A climbing toy monkey has a tail that water pressure swings to and fro. Levels are from the tail's middle plane, positive toward the near side.

- It turns with an acetal hexagon pin, 3.32 mm across flats, which is pushed through from the near side and must carry it without slip.
- A fixed hanger has its face at 2.3; the tail runs against it with little play.
- On the other side the hub of the driving crank bears at −2.0.
- Swing: 56°, from hanging slightly toward the head to well out behind.
- The tip should reach 50 to 65 mm from the pivot, with a bend, so that it reads as a tail.
- If a child holds it, the pin brings about 220 N mm.
- It should be light, as water has to lift it.
- 100,000 a year; a visible surface on both sides.

A flat bent bar does the job: 6.6 mm wide, 4 mm thick, with its end 59 mm from the pivot. ABS gives a good visible surface, and injection moulding with the parting at half thickness gives both sides 4° of draft.

A 5.6 mm boss at the pivot rises to 2.2, so only that small ring runs on the hanger, with 0.1 mm of play. The other face lies at −2.0, against the crank's hub.

The hexagon hole is 3.3 mm across flats, 0.02 mm under the pin, over its last 2 mm. Before that it opens slightly, so the pin starts easily and is tight only at the end of the push. This short length is the weak spot. With 220 N mm its flats would see about 40 MPa, close to what ABS bears. The wider 2.2 mm has to help once the pin has twisted a little, so a held tail must be tested.

A slot in the upper limb and five 3.8 mm holes, three of them in bosses, take out material.

The model, in FreeCAD:

```python
"""Tail."""

import FreeCAD as App
import Part
from FreeCAD import Vector
from math import atan2, cos, degrees, radians, sin, sqrt, tan

UP = Vector(0, 0, 1)


def polar(length, angle, start=Vector(0, 0, 0)):
    return start + Vector(length * cos(radians(angle)), length * sin(radians(angle)), 0)


def bearing(a, b):
    return degrees(atan2(b.y - a.y, b.x - a.x))


SHANK = 3.8
BAR = 4
BAR_R = 3.3
BOSS = 6.2
DRAFT = 1
LEAD = 0.3
PLAY = 0.1
COLLAR = 5.6
HEX_TAIL = 3.3
ORIGIN = Vector(0, 0, 0)
TAIL_BEND = Vector(9.4, -19.2, 0)
TAIL_LEAN = -122.6
TAIL_HOLES = (0, 8.7, 20.3, 33, 41.8)
TAIL_SLOT = (8.6, 15.6)
TAIL_BOSSES = {1: -1.2, 2: 2, 4: -1.2}  # at these holes, so high toward the near side
HANGER_IN = 2.3


def section(profile):
    """A face from (radius, level) points."""
    points = [Vector(r, 0, z) for r, z in profile]
    return Part.Face(Part.makePolygon(points + points[:1]))


def run(face, start, end):
    """A section extruded from one place to another, its outside on the right."""
    return face.rotated(ORIGIN, UP, bearing(start, end) - 90).translated(start).extrude(end - start)


def turn(face, centre, out, sweep):
    """A section revolved about the upright through a place, counter-clockwise from a bearing."""
    return face.rotated(ORIGIN, UP, out).translated(centre).revolve(centre, UP, sweep)


def bar_section(edge, draft, core=0, inside=False):
    """Half the width of the bar's upper half, with draft and a rounded edge; inside, it is seen from the wall."""
    high = BAR / 2
    x = BAR_R - high * tan(radians(draft)) - edge * tan(radians(90 - draft) / 2)

    def place(r, z):
        return Vector(BAR_R - r if inside else r, 0, z)

    def on_edge(angle):
        return place(x + edge * cos(radians(angle)), high - edge + edge * sin(radians(angle)))

    foot, side, top = place(BAR_R, 0), on_edge(draft), place(x, high)
    return Part.Face(Part.Wire([
        Part.LineSegment(place(core, 0), foot).toShape(),
        Part.LineSegment(foot, side).toShape(),
        Part.Arc(side, on_edge((draft + 90) / 2), top).toShape(),
        Part.LineSegment(top, place(core, high)).toShape(),
        Part.LineSegment(place(core, high), place(core, 0)).toShape(),
    ]))


def hexagon(across_flats, level):
    points = [polar(across_flats / sqrt(3), 30 + 60 * k, Vector(0, 0, level)) for k in range(6)]
    return Part.makePolygon(points + points[:1])


def pad(at, d, end):
    """A round boss from the middle of the bar to a level; it narrows by its draft."""
    high = abs(end)
    return Part.makeCone(d / 2, d / 2 - high * tan(radians(DRAFT)), high, at, Vector(0, 0, 1 if end > 0 else -1))


def hole(at, mouth, end, d):
    """A hole with a lead-in at each open end."""
    r = d / 2
    return turn(section([
        (0, mouth), (r + LEAD / 2, mouth), (r, mouth - LEAD),
        (r, end + LEAD), (r + LEAD / 2, end), (0, end),
    ]), at, 0, 360)


def make_tail():
    spots = [polar(along, TAIL_LEAN, TAIL_BEND) for along in TAIL_HOLES]
    tip = spots[-1]
    root = bearing(ORIGIN, TAIL_BEND)
    bend = root - TAIL_LEAN
    inner_corner = polar(BAR_R / cos(radians(bend) / 2), (root + TAIL_LEAN) / 2 - 90, TAIL_BEND)
    back = BAR_R * tan(radians(bend) / 2)  # from the bend to the places abreast of the inner corner

    # the bar is parted at half its thickness
    side = bar_section(0.2, 4)
    corner = bar_section(0.2, 4, core=-0.7, inside=True)
    half = run(side, ORIGIN, polar(-back, root, TAIL_BEND)).multiFuse([
        turn(corner, inner_corner, TAIL_LEAN + 90, bend),
        run(side, polar(back, TAIL_LEAN, TAIL_BEND), tip),
        turn(side, tip, TAIL_LEAN - 90, 180),
        run(side, tip, TAIL_BEND),
        turn(side, TAIL_BEND, TAIL_LEAN + 90, bend),
        run(side, TAIL_BEND, ORIGIN),
        turn(side, ORIGIN, root + 90, 180),
    ]).removeSplitter()
    tail = half.fuse(half.mirror(ORIGIN, UP)).removeSplitter()

    pads, pockets = [], []
    for k, at in enumerate(spots):
        high = TAIL_BOSSES.get(k, 0)
        if high:
            pads.append(pad(at, BOSS - 0.2, high + (BAR if high > 0 else -BAR) / 2))
        pockets.append(hole(at, BAR / 2 + max(high, 0), min(high, 0) - BAR / 2, SHANK))
    pads.append(pad(ORIGIN, COLLAR, HANGER_IN - PLAY))  # runs on the hanger's face

    a, b = (polar(along, root) for along in TAIL_SLOT)
    slot = section([
        (0, -BAR / 2), (SHANK / 2 - BAR * tan(radians(DRAFT)), -BAR / 2),
        (SHANK / 2, BAR / 2), (0, BAR / 2),
    ])
    pockets.append(run(slot, a, b).multiFuse([
        turn(slot, b, root - 90, 180),
        run(slot, b, a),
        turn(slot, a, root + 90, 180),
    ]).removeSplitter())

    pockets.append(Part.Face(hexagon(HEX_TAIL, -BAR / 2)).extrude(Vector(0, 0, HANGER_IN + BAR / 2)))
    deep = HANGER_IN - PLAY
    pockets.append(Part.makeLoft([
        hexagon(HEX_TAIL + 0.2 - 2 * deep * tan(radians(2)), 0),
        hexagon(HEX_TAIL + 0.2, deep),
    ], True, True))

    for solid in pads:
        tail = tail.fuse(solid).removeSplitter()
    for solid in pockets:
        tail = tail.cut(solid)
    return tail.removeSplitter()


result = make_tail()
Part.show(result)
```
